This part closes the electronics box on the back of a data glove, one way round only, and carries a controller post that may be knocked sideways with 50 N, 39.5 mm above the box rim. From the rim's centre, x towards the wrist and y towards the thumb, the box is 45 x 63 mm outside with 1.6 mm walls, thickened inward to y = 28.9 between x = -7 and 13 up to 0.8 mm below the rim; four columns at (±16.5, ±26) end 5 mm below it, with M2 screws standing 4 mm out, and cable flanges 4.5 mm across lie 2.2 mm below it at (-9.9, ±28.4), (-19.2, 18.5), (-19.4, -18.6) and (4.7, 27.5). The post, at (0, 21), has a 24.4 x 17.4 mm foot, a 20 x 13 x 1 mm spigot with one corner cut by 3 mm, and M2 threads at x = ±5; 200 are needed yearly.

The knock decides where this part is solid. Its top lies 4 mm above the rim, so the post's foot sees 50 × 35.5 = 1,775 N mm. Over 8.7 mm from screws to foot edge, that pulls each screw with about 100 N. Under the post 2.6 mm of resin stays between screw head and spigot recess. Away from it, two pockets leave a 1.8 mm roof and save weight.

At 200 a year I print it in resin and lacquer it. A 0.8 mm spigot with 0.25 mm of play centres it in the box, and is cut away over the five cable flanges. A key 8 mm long hangs 3 mm below the spigot on the side away from the thumb; turned round, it hits the thickened wall. The post's recess has the same cut corner as its spigot.

Four 5 mm bosses reach down to the columns and hold bonded brass inserts for the M2 screws.

The part in CadQuery (millimetres):

```python
"""Lid. Solid where it carries the holder's post; a spigot centres it in the box. Its four sides are bowed.

The centre of the box rim lies at (0, 0, 98), and Z points up out of the box.
"""

import cadquery as cq

PLAY = 0.25  # between printed pieces
WALL = 1.6
BOX_TOP = (98, -22.5, 22.5, -31.5, 31.5)
BOX_R = 7
LID_L, LID_W, LID_BOW, LID_Z, LID_SEAM, LID_SPIGOT = 47, 65.6, 1.2, 102, 0.2, 0.8
LID_T, LID_POCKET = 1.8, (1, 18.5, -22, 8)  # two pockets under the lid, away from the post
LID_KEY_L, LID_KEY_H, POST_KEY = 8, 3, 3  # a key under the lid and a cut corner of the post's spigot: each fits one way only
COLUMNS = [(x, y) for x in (-16.5, 16.5) for y in (-26, 26)]
COLUMN_TOP = 93
M2 = (2, 6)
M2_CLEAR = 2.4
BOSS_D = 5
INSERT_L, INSERT_PLAY = 4, 0.05  # brass inserts, glued in the resin pieces
SLEEVE_L = 4
SLEEVE_FLANGE_D = 4.5
SLEEVE_ROOM_L, SLEEVE_ROOM_HALF = 4.5, SLEEVE_FLANGE_D / 2 + PLAY  # the lid's spigot is cut away over each flange
POST_L = 20
POST_W = 13
POST_Y = 21
POST_SINK = 1
POST_SCREWS, POST_SCREW_Z = [(-5, POST_Y), (5, POST_Y)], 98.4

NOTCHES = {"index": (-11, 30.8, 115), "middle": (-21.8, 18.5, 180), "ring": (-21.8, -19.5, 200),
           "little": (-11, -30.8, 245), "thumb": (4, 30, 105)}  # where the harnesses leave the box


def level(z):
    return cq.Workplane("XY", origin=(0, 0, z))


def discs(z, d, places, height):
    return level(z).pushPoints(places).circle(d / 2).extrude(height)


def insert_seats(size):
    """The seats of the threaded inserts from the column tops up, with room for the screws' tips over them."""
    seats = discs(COLUMN_TOP, size + 1 + INSERT_PLAY, COLUMNS, INSERT_L)
    return seats.union(discs(COLUMN_TOP, size + 0.4, COLUMNS, INSERT_L + 0.8))


def post_spigot(more=0):
    x, y = POST_L / 2 + more, POST_W / 2 + more
    return (
        cq.Workplane("XY", origin=(0, POST_Y, LID_Z))
        .polyline([(-x, -y), (x, -y), (x, y - POST_KEY), (x - POST_KEY, y), (-x, y)])
        .close()
        .extrude(-POST_SINK)
        .edges("|Z")
        .fillet(0.5)
    )


rim, (_, x0, x1, y0, y1) = BOX_TOP[0] + LID_SEAM, BOX_TOP
lip, x, y = WALL + PLAY, LID_L / 2 - LID_BOW, LID_W / 2 - LID_BOW

plan = (
    cq.Sketch()
    .arc((-x, -y), (0, -LID_W / 2), (x, -y))
    .arc((x, -y), (LID_L / 2, 0), (x, y))
    .arc((x, y), (0, LID_W / 2), (-x, y))
    .arc((-x, y), (-LID_L / 2, 0), (-x, -y))
    .assemble()
    .vertices()
    .fillet(BOX_R)
)
part = level(rim).placeSketch(plan).extrude(LID_Z - rim).faces(">Z").edges().fillet(2)

spigot = (
    level(rim)
    .rect(x1 - x0 - 2 * lip, y1 - y0 - 2 * lip)
    .extrude(-LID_SPIGOT)
    .edges("|Z")
    .fillet(BOX_R - lip)
)
key = level(rim).center(0, y0 + lip + 1).rect(LID_KEY_L, 2).extrude(-LID_SPIGOT - LID_KEY_H)
part = part.union(spigot).union(key)

px0, px1, py0, py1 = LID_POCKET
pockets = (
    level(rim - LID_SPIGOT)
    .pushPoints([(side * (px0 + px1) / 2, (py0 + py1) / 2) for side in (-1, 1)])
    .rect(px1 - px0, py1 - py0)
    .extrude(LID_Z - LID_T - rim + LID_SPIGOT)
    .edges("|Z")
    .fillet(2)
)
part = part.cut(pockets)

for notch_x, notch_y, angle in NOTCHES.values():
    room = (
        level(rim - LID_SPIGOT)
        .center((SLEEVE_L / 2 - SLEEVE_ROOM_L) / 2, 0)
        .rect(SLEEVE_L / 2 + SLEEVE_ROOM_L, 2 * SLEEVE_ROOM_HALF)
        .extrude(LID_SPIGOT)
        .rotate((0, 0, 0), (0, 0, 1), angle)
        .translate((notch_x, notch_y, 0))
    )
    part = part.cut(room)

part = (
    part.union(discs(COLUMN_TOP, BOSS_D, COLUMNS, rim - COLUMN_TOP))
    .cut(discs(POST_SCREW_Z, 4.6, POST_SCREWS, -2))
    .cut(post_spigot(PLAY))
    .cut(discs(POST_SCREW_Z, M2_CLEAR, POST_SCREWS, LID_Z))
    .cut(insert_seats(M2[0]))
)

result = part
```
